The rear cover of an exoskeleton's back unit stands clear of the electronics and oil parts behind the frame. Eight of these supports hold it, forty a year.
- Frame end: a flat 12 mm aluminium plate with a 6.6 mm hole, through which an M6 × 20 screw comes from the far side.
- Cover end: exactly 100 mm from the plate, a 14 mm plastic post with a 4 mm floor, held by an M4 × 10 screw.
- The cover comes off often for service; the support must stay on the frame.
- Load: a 100 N knock sideways at the cover end.
- Eight hang on a suit that a person walks in, so mass counts.

A knock of 100 N at 100 mm bends the foot with 10 N·m. On a 12 mm round bar with an M6 hole in it that is about 63 MPa, which 7075-T6 carries easily. It weighs about 30 g; the same bar in steel would weigh nearly three times as much.

12 mm also leaves 3 mm of wall round the M6 thread and stays within the cover's 14 mm post. I take bright bar at its bought diameter, so only the ends need work: faced to 100 mm, chamfered 0.5 mm and tapped, with two flats milled at the cover end. The M6 thread is 10 mm deep for the 8 mm of screw that passes the plate. The M4 thread is 7.4 mm deep for the 6 mm that passes the post's floor. The larger screw is at the frame, so the pillar stays put when the cover's screw is undone, provided that the M6 is tight. The knock asks for that too: on the foot's ring, 11 mm outside and 6.6 mm inside, 10 N·m opens the joint unless the screw clamps with about 5.3 kN. Tightened to 10 N·m, it gives about 8 kN.

The two flats are there for that torque: on a pillar that is round all along, a spanner can't hold against the M6 while it is tightened. They are 10 mm across and 8 mm long, for a 10 mm spanner, and leave 3 mm of wall round the M4 thread. At the cover end the knock hardly bends the pillar, so they cost no strength at the foot.

CAD program (CadQuery, mm):

```python
"""Cover pillar."""

from math import radians, tan
import cadquery as cq

PITCH = {4: 0.7, 6: 1}
LEAD_IN = 0.5
POST_FLOOR = 4
COVER_SCREWS = 4, 10, POST_FLOOR  # d, length, grip
PILLAR_D, PILLAR_LENGTH = 12, 100
PILLAR_FLATS = 10, 8  # across, and length from the cover end
PILLAR_SCREWS = 6, 20, 12


def tap_for(d, length, grip):
    """Thread and tapping drill, from the origin up z."""
    pitch = PITCH[d]
    depth = length - grip + 2 * pitch
    core, drilled = d - pitch, depth + 2 * pitch
    tip = drilled + core / 2 / tan(radians(59))
    return (
        cq.Workplane("XZ")
        .polyline([(0, 0), (d / 2, 0), (d / 2, depth), (core / 2, depth), (core / 2, drilled), (0, tip)])
        .close()
        .revolve(360, (0, 0, 0), (0, 1, 0))
    )


pillar = (
    cq.Workplane("XY")
    .circle(PILLAR_D / 2)
    .extrude(PILLAR_LENGTH)
    .faces("<Z or >Z")
    .edges()
    .chamfer(LEAD_IN)
)

# spanner flats, which hold the pillar while its M6 screw is tightened
flat_x = (PILLAR_FLATS[0] + PILLAR_D) / 2
flats = (
    cq.Workplane("XY", origin=(0, 0, PILLAR_LENGTH - PILLAR_FLATS[1]))
    .pushPoints([(-flat_x, 0), (flat_x, 0)])
    .rect(PILLAR_D, 2 * PILLAR_D)
    .extrude(PILLAR_FLATS[1])
)

pillar_hole = tap_for(*PILLAR_SCREWS)
cover_hole = tap_for(*COVER_SCREWS).rotate((0, 0, 0), (1, 0, 0), 180).translate((0, 0, PILLAR_LENGTH))

result = pillar.cut(flats).cut(pillar_hole).cut(cover_hole)
```
